Tyres for an indoor robot car, 80,000 a year. The axle is 32.5 mm above the floor.

The rim is ABS. From the tyre's middle plane, it has a bead seat on each side, 48 mm in diameter, from 7.3 to 9.9 mm out. Outside each seat is a flange of 52 mm; it extends to 13 mm on the outboard side and 11.2 mm on the inboard side. Just inside each seat is a rib of 50 mm. The barrel between the ribs is vented.

Each tyre normally carries 3.7 N, and 25 N when someone leans on the car. It pushes with up to 3.4 N and scrubs sideways whenever the car turns, since the wheels don't steer. A fixed bracket stands 14.8 mm inboard of the middle plane; screw heads on it reach to 12.4 mm, but stay within 25.1 mm of the axle's centre. It is fitted by hand, without glue.

Grip on smooth floors and a fit without glue both ask for soft, stretchy material: natural rubber, moulded in one piece and stripped off its core.

The tyre is 65 mm across and 26 mm wide, which leaves 1.8 mm to the bracket. Its beads are 2.6 mm wide and fill the seats between flange and rib, which holds them against sideways scrub. Their bore is 46.8 mm, so they sit stretched by 2.6 % and grip the rim. To get over the flange they stretch by 11 %, which hands can manage. Whether they slip at full push is to be tested.

The casing is hollow and at most 2.9 mm thick at the crown, tread included, so it gives a little under load and saves rubber. Thirty zigzag cross grooves and five ring grooves cut the tread into six rows of small blocks. The deepest groove is 1.3 mm and leaves 1.6 mm of rubber beneath.

The part in CadQuery (millimetres):

```python
"""Tyre."""

import cadquery as cq

WHEEL_D = 65
RIM_D = 52
BARREL_D = 48
FLANGE_T = 1.3
BEAD_W = 2.6
TYRE_W, TYRE_WALL, TYRE_SHOULDER_R, TYRE_Z = 26, 2.9, 0.8, 11.2
TYRE_LEDGE = (1.4, 0.8)                                 # the blocks stand this high on the casing, and this far in from the side walls
BEAD_STRETCH = 1.2                                      # the beads are 2.5 % smaller than the barrel
TREAD_PITCHES, TREAD_ROWS, TREAD_DEPTH, TREAD_HOLLOW = 30, 6, 1.3, 0.5
RING_GROOVE_W, RING_GROOVE_DEPTH, CROSS_GROOVE_W, TREAD_SWAY = 1.2, 1.1, 1.6, 0.8

crown, side, bead = WHEEL_D / 2, TYRE_W / 2, TYRE_Z - FLANGE_T
ledge, shoulder = crown - TYRE_LEDGE[0], side - TYRE_LEDGE[1]
row = 2 * shoulder / TREAD_ROWS
bore, toe = (BARREL_D - BEAD_STRETCH) / 2, bead - BEAD_W
half = [(crown, shoulder - 2 * TYRE_SHOULDER_R), (crown, shoulder), (ledge, shoulder), (ledge, side - 0.3), (ledge - 0.3, side),
        (RIM_D / 2 + 2.5, side), (RIM_D / 2 + 0.1, side - 0.6), (RIM_D / 2 + 0.1, bead),
        (bore, bead), (bore, toe), (RIM_D / 2 + 1, toe), (RIM_D / 2 + 2.5, side - BEAD_W), (crown - TYRE_WALL, side - BEAD_W)]
sway = [(-TREAD_SWAY * 1.5, -side - 1), (TREAD_SWAY, -row), (-TREAD_SWAY, row), (TREAD_SWAY * 1.5, side + 1)]

# a hollow casing whose beads lie between the rim's flanges and ribs
casing = half + [(r, -z) for r, z in half[::-1]]
tyre = (
    cq.Workplane("XZ")
    .moveTo(*casing[-1])
    .threePointArc((crown - TREAD_HOLLOW, 0), casing[0])
    .polyline(casing[1:-1], includeCurrent=True)
    .close()
    .revolve(360, (0, 0), (0, 1))
)
tyre = (
    tyre.edges("%CIRCLE")
    .filter(lambda e: abs(e.Center().z) > shoulder - 0.1 and e.radius() > crown - 0.1)
    .fillet(TYRE_SHOULDER_R)
)
ring_grooves = (
    cq.Workplane("XZ")
    .pushPoints([(crown, row * (i - TREAD_ROWS / 2)) for i in range(1, TREAD_ROWS)])
    .rect(2 * RING_GROOVE_DEPTH, RING_GROOVE_W)
    .revolve(360, (0, 0), (0, 1))
)
tyre = tyre.cut(ring_grooves)

# zigzag grooves across the rows
cross_groove = (
    cq.Workplane("YZ")
    .polyline([(u + CROSS_GROOVE_W / 2, z) for u, z in sway] + [(u - CROSS_GROOVE_W / 2, z) for u, z in sway[::-1]])
    .close()
    .extrude(2 * TREAD_DEPTH)
    .val()
)
cross_grooves = (
    cq.Workplane("XY")
    .polarArray(crown - TREAD_DEPTH, 0, 360, TREAD_PITCHES)
    .eachpoint(lambda loc: cross_groove.moved(loc))
)
tyre = tyre.cut(cross_grooves)

result = tyre
```
